At the lower end of a polishing head, this part closes the bearing housing and holds the shaft seal, just above spinning slurry. Heights are from the housing's lower face. The housing has a 100 mm bore, and the bearing's outer ring begins 3 mm up inside it. The shaft is 65 mm at the seal, which measures 65 × 85 × 10 mm and goes in from below. Six M6 screws on a 158 mm circle pass up through it into the head. Three hold the housing; the other three also hold a drum lid that must lie flat underneath and keep the seal in. When the head is raised, about 20 kg of spindle and tool hangs on the bearing. The need is 320 a year.

Seal and bearing must share one axis, so this is a turned part with a spigot. The spigot is 99.97 mm across and enters the housing's bore by 2.9 mm. It stops 0.1 mm short of the bearing, so the flange always seats on the housing first. Its end is bored to 88 mm and can touch only the outer ring, which rests on it when the head is lifted.

From below, an 85 mm bore 11 mm deep takes the seal, sunk by 1 mm. A 78 mm shoulder stops it.

The flange is 15 mm thick with six 6.6 mm holes. Three of them are counterbored 11 mm wide and 7 mm deep, so those heads lie below the face and the drum lid sits flat. The material is C45, zinc plated against the wet.

The model, in CadQuery:

```python
"""Nose cap. z = 0 is its own lower face, 15 below the housing's; constants that end in _Z are heights above the floor."""

import cadquery as cq

CLEAR = {4: 4.5, 5: 5.5, 6: 6.6, 8: 9, 10: 11, 12: 13.5, 16: 17.5}
SLIP = 0.03  # off a shaft or spigot that is pushed in by hand
NOSE_SINK = 7
NOSE_SINK_D = 11
CAP_Z = 848
NOSE_Z = 863
MAIN_BEARING, MAIN_BEARING_Z = (55, 100, 33.3), 866
SEAL = (65, 85, 10)
QUILL_D = 170
QUILL_PCD = 158


def make_nose_cap():
    flange = NOSE_Z - CAP_Z
    top = MAIN_BEARING_Z - CAP_Z - 0.1
    rim = (QUILL_D + 6) / 2
    spigot = (MAIN_BEARING[1] - SLIP) / 2
    seal, seal_top = SEAL[1] / 2, SEAL[2] + 1
    edge = 0.5

    # Half section of a turned piece; outer corners are chamfered.
    profile = [
        (seal + edge, 0),
        (rim - edge, 0),
        (rim, edge),
        (rim, flange - edge),
        (rim - edge, flange),
        (spigot, flange),
        (spigot, top - edge),
        (spigot - edge, top),
        (44 + edge, top),
        (44, top - edge),
        (44, 14),
        (39 + edge, 14),
        (39, 14 - edge),
        (39, seal_top + edge),
        (39 + edge, seal_top),
        (seal, seal_top),
        (seal, edge),
    ]
    return (
        cq.Workplane("XZ")
        .polyline(profile)
        .close()
        .revolve(360, (0, 0, 0), (0, 1, 0))
        # nose and drum screws
        .copyWorkplane(cq.Workplane("XY"))
        .polarArray(QUILL_PCD / 2, 30, 360, 6)
        .circle(CLEAR[6] / 2)
        .cutBlind(flange)
        # sinks for the nose screw heads
        .copyWorkplane(cq.Workplane("XY"))
        .polarArray(QUILL_PCD / 2, 30, 360, 3)
        .circle(NOSE_SINK_D / 2)
        .cutBlind(NOSE_SINK)
    )


result = make_nose_cap()
```
